- This pinion passes the torque of a bell-shaped steel wheel to the next stage of a servo's gear train.
- Zero height is the top of the bell's web. The web is 1.8 thick and Ø9, and its hole is open to choice.
- A bronze bush runs through both, Ø2.97 outside, with a Ø4 flange that rests on this part at 3.5.
- Driven wheel: 30 teeth, module 0.4, 20°, shift −0.3, thinned by 0.008. The axis is 8.4 mm away, the face runs from 1.3 to 3.5 and the ratio is 2.5.
- Torque 0.10 N·m at stall, speed about 1,400 rpm, frequent reversals and knocks from the output.
- Greased, in a closed case.
- Quantity: 2,000 a year.

Small teeth under a high load decide the material here. The pinion has 12 teeth at module 0.4, so 0.10 N·m gives 42 N. On the wheel's 2.2 mm face that presses the flanks with about 1,100 MPa. Each pinion tooth also works 2.5 times as often as a wheel tooth. I use 42CrMo4, turned, reamed and hobbed, then hardened to 48 HRC.

The teeth are shifted out by 0.3, which avoids undercut and puts the roots at Ø4.04. Around the Ø3 bore for the bush that leaves 0.5 mm. They are cut 0.02 mm thin, so growth in the quench doesn't need grinding.

The full teeth are 3.5 mm long. For another 1.8 mm they continue into the web, topped to Ø5.1, as a toothed stub. This carries the torque by its shape and can be pressed in by its tips. Chamfers of 0.15 mm lead in the stub and the bush.

CAD program (CadQuery, mm):

```python
"""Second pinion."""

from math import acos, cos, degrees, pi, radians, sin, tan
import cadquery as cq

UPPER_SEAM_Z = 23.3
SEAM_GAP = 0.5
STEP_H = 0.6
COVER_Z = UPPER_SEAM_Z + SEAM_GAP
DECK_Z = COVER_Z + STEP_H

# Involute spur teeth, 20 degrees; backlash is what each tooth is thinned by.
PRESSURE_ANGLE = 20
MODULE = 0.4
TEETH = 12
SHIFT = 0.3
BACKLASH = 0.02
PITCH_D = MODULE * TEETH
TIP_D = PITCH_D + 2 * MODULE * (1 + SHIFT)
ROOT_D = PITCH_D - 2 * MODULE * (1.25 - SHIFT)

WHEEL_1_W = 1.2
WHEEL_2_W = 1.4
WHEEL_3_W = 2.2
PINION_3_W = 3.9
END_PLAY = 0.05
THRUST_H = 0.3
WHEEL_GAP = 0.4
WHEEL_1_Z = DECK_Z + END_PLAY + THRUST_H
PINION_1_Z = WHEEL_1_Z + WHEEL_1_W
WHEEL_2_Z = PINION_1_Z + WHEEL_GAP
PINION_3_Z = WHEEL_2_Z + WHEEL_2_W + WHEEL_GAP
WHEEL_3_Z = PINION_3_Z + PINION_3_W
TRAIN_TOP_Z = WHEEL_3_Z + WHEEL_3_W
BELL_DEPTH = 2.6
BELL_WEB = 1.8
PINION_2_Z = WHEEL_2_Z + BELL_DEPTH + BELL_WEB
PINION_2_W = TRAIN_TOP_Z - PINION_2_Z
STUB_2_D = 5.1
STUB_LEAD = 0.15
BUSH_D = 3


def polar(r, angle):
    return r * cos(radians(angle)), r * sin(radians(angle))


def half_tooth(r):
    """Half the angle that a tooth spans at a radius."""
    pressure = radians(PRESSURE_ANGLE)
    roll = acos(min(1, PITCH_D / 2 * cos(pressure) / r))
    thick = pi / 2 + 2 * SHIFT * tan(pressure) - BACKLASH / MODULE
    return degrees(thick / TEETH + tan(pressure) - pressure - tan(roll) + roll)


def gear_outline(z):
    """Involute flanks and round roots, with a tooth on +X."""
    root, tip, pitch = ROOT_D / 2, TIP_D / 2, 360 / TEETH
    foot = max(PITCH_D / 2 * cos(radians(PRESSURE_ANGLE)), root + 0.4 * MODULE)
    mid = foot + 0.4 * (tip - foot)
    outline = cq.Workplane("XY", origin=(0, 0, z)).moveTo(*polar(foot, -half_tooth(foot)))
    for at in (k * pitch for k in range(TEETH)):
        outline = (
            outline
            .threePointArc(polar(mid, at - half_tooth(mid)), polar(tip, at - half_tooth(tip)))
            .threePointArc(polar(tip, at), polar(tip, at + half_tooth(tip)))
            .threePointArc(polar(mid, at + half_tooth(mid)), polar(foot, at + half_tooth(foot)))
            .threePointArc(polar(root, at + pitch / 2), polar(foot, at + pitch - half_tooth(foot)))
        )
    return outline.close()


def make_second_pinion():
    """Full teeth up from z = 0, the stub below."""
    tip, stub, bore = TIP_D / 2, STUB_2_D / 2, BUSH_D / 2
    spare = (
        cq.Workplane("XZ")
        .polyline([
            (stub - STUB_LEAD, -BELL_WEB),
            (2 * tip, -BELL_WEB),
            (2 * tip, 0),
            (stub, 0),
            (stub, STUB_LEAD - BELL_WEB),
        ])
        .close()
        .revolve(360, (0, 0, 0), (0, 1, 0))
    )
    return (
        gear_outline(-BELL_WEB)
        .extrude(BELL_WEB + PINION_2_W)
        .cut(spare)
        .faces(">Z").workplane(origin=(0, 0, 0))
        .hole(BUSH_D)
        .edges("%CIRCLE").filter(lambda e: abs(e.radius() - bore) < 1e-5)
        .chamfer(STUB_LEAD)
    )


result = make_second_pinion()
```
